- Lower deck of a spraying drone's centre frame; 200 a year. Positions in mm from its centre, x to the side.
- Four arm clamps stand on it, on the diagonals. Each has M4 bolts at radii 90 and 144, 26 either side of the diagonal, and a 4 mm dowel at radius 90.
- At full thrust each arm pulls it outward with 4 kN.
- Leg sockets below: M4 at (±107, ±48), (±107, ±62), (±123, ±55).
- Canopy posts: M4 at (0, ±122).
- M3 fixings: power board at radius 53 on both axes, aprons at (±45, ±116), hose tees at (±85, 0).
- The canopy's sides rest on 8 mm wide seals, 136 to 144 out and 186 long.
- Leads pass in grommets: two of 11 mm at (110, 0), four of 4 mm at each of (0, ±78).
- Spray and wash water reach it.

Nearly everything on the frame bolts to this plate, so it is one flat piece with every hole cut in the same pass. Laser cutting needs no tool at 200 a year, and anodised 6061-T6 stands the wet.

The main outline is 260 mm square with its corners cut at 155 mm from the centre, just outside the clamps' outer bolts. A 288 × 186 mm rectangle added to it forms the two ledges under the canopy's seals.

The thickness is 2 mm. The weakest line runs fore and aft through the centre, where the two 24 mm grommet holes and the small holes leave 196 mm of width. Two arms pull across it with 2 × 4 × 0.707 = 5.7 kN, a mean of 14 MPa.

The battery leads have a 36 mm hole. Dowel holes are 4.2 mm, so the dowels pass freely, and M4 holes are 4.5 mm.

The part in build123d (millimetres):

```python
"""Bottom plate."""

import math
from build123d import *

ARM_Z = 630  # arm axis above the floor
ARM_ANGLES = (45, 135, 225, 315)
CLEAR = {3: 3.4, 4: 4.5, 5: 5.5, 6: 6.6}
PLATE_T, PLATE_GAP = 2, 46
PLATE_HALF, PLATE_CORNER = 130, 155  # centre to the sides and to the cut corners
LEDGE = (144, 93)  # the bottom plate runs out under the canopy's sides
BELLY_Z = ARM_Z - PLATE_GAP / 2 - PLATE_T
ROOT_R, ROOT_BOLT = (90, 144), 26
POST_R = 122
BELLY_HOLE = 24
BELLY_HOLE_Y = 78
LEAD_HOLE = 36
LEAD_HOLE_X = 110
BOARD_HOLE_R = 53
APRON_SCREW = (45, 116)
LEG_SPLAY = 14
LEG_Y = 55
SKID_X = 286
SKID_Z = 20
LEG_X = SKID_X - (BELLY_Z - SKID_Z) * math.tan(math.radians(LEG_SPLAY))
LEG_SOCKET_SCREWS = [(-33, -7), (-33, 7), (-17, 0)]
BRANCH_AT = (76, 0)
TEE_LUG = 9
Y = Vector(0, 1, 0)


def outline(points):
    """A flat face through corners (u, v) or (u, v, radius)."""
    if sum(a[0] * b[1] - b[0] * a[1] for a, b in zip(points, [*points[1:], points[0]])) < 0:
        points = points[::-1]
    face = Face(Wire.make_polygon([(p[0], p[1], 0) for p in points]))
    for u, v, radius in [p for p in points if len(p) > 2 and p[2]]:
        face = face.fillet_2d(radius, [min(face.vertices(), key=lambda corner: math.hypot(corner.X - u, corner.Y - v))])
    return face


def octagon(x, y, cut, radius=0):
    quarter = [(x, y - cut), (x - cut, y)]
    half = quarter + [(-u, v) for u, v in quarter[::-1]]
    return outline([(u, v, radius) for u, v in half + [(-u, -v) for u, v in half]])


def polar(radius, angle, z=0):
    return Vector(radius * math.cos(math.radians(angle)), radius * math.sin(math.radians(angle)), z)


ROOT_BOLTS = [polar(r, a) + polar(t, a + 90) for a in ARM_ANGLES for r in ROOT_R for t in (-ROOT_BOLT, ROOT_BOLT)]
DOWEL_HOLES = [polar(ROOT_R[0], a) for a in ARM_ANGLES]
POST_HOLES = [polar(POST_R, a) for a in (90, 270)]
BELLY_HOLES = [Y * BELLY_HOLE_Y, Y * -BELLY_HOLE_Y]
BOARD_HOLES = [polar(BOARD_HOLE_R, a) for a in (0, 90, 180, 270)]
SOCKET_HOLES = [Vector(s * (LEG_X + u), s * (y + v)) for s in (1, -1) for y in (LEG_Y, -LEG_Y) for u, v in LEG_SOCKET_SCREWS]
APRON_HOLES = [Vector(s * x, s * APRON_SCREW[1]) for s in (1, -1) for x in (APRON_SCREW[0], -APRON_SCREW[0])]
BRANCH_HOLES = [Vector(s * (BRANCH_AT[0] + TEE_LUG), BRANCH_AT[1]) for s in (1, -1)]


def plate_outline():
    return octagon(PLATE_HALF, PLATE_HALF, 2 * PLATE_HALF - PLATE_CORNER * math.sqrt(2), 6)


PIN_HOLE = 4.2

with BuildPart() as plate:
    with BuildSketch():
        add(plate_outline())
        RectangleRounded(2 * LEDGE[0], 2 * LEDGE[1], 2)
        with Locations(*BELLY_HOLES):
            Circle(BELLY_HOLE / 2, mode=Mode.SUBTRACT)
        with Locations((LEAD_HOLE_X, 0)):  # the battery leads' way
            Circle(LEAD_HOLE / 2, mode=Mode.SUBTRACT)
        with Locations(*ROOT_BOLTS, *POST_HOLES, *SOCKET_HOLES):
            Circle(CLEAR[4] / 2, mode=Mode.SUBTRACT)
        with Locations(*BOARD_HOLES, *APRON_HOLES, *BRANCH_HOLES):
            Circle(CLEAR[3] / 2, mode=Mode.SUBTRACT)
        with Locations(*DOWEL_HOLES):
            Circle(PIN_HOLE / 2, mode=Mode.SUBTRACT)
    extrude(amount=PLATE_T)

result = plate.part
```
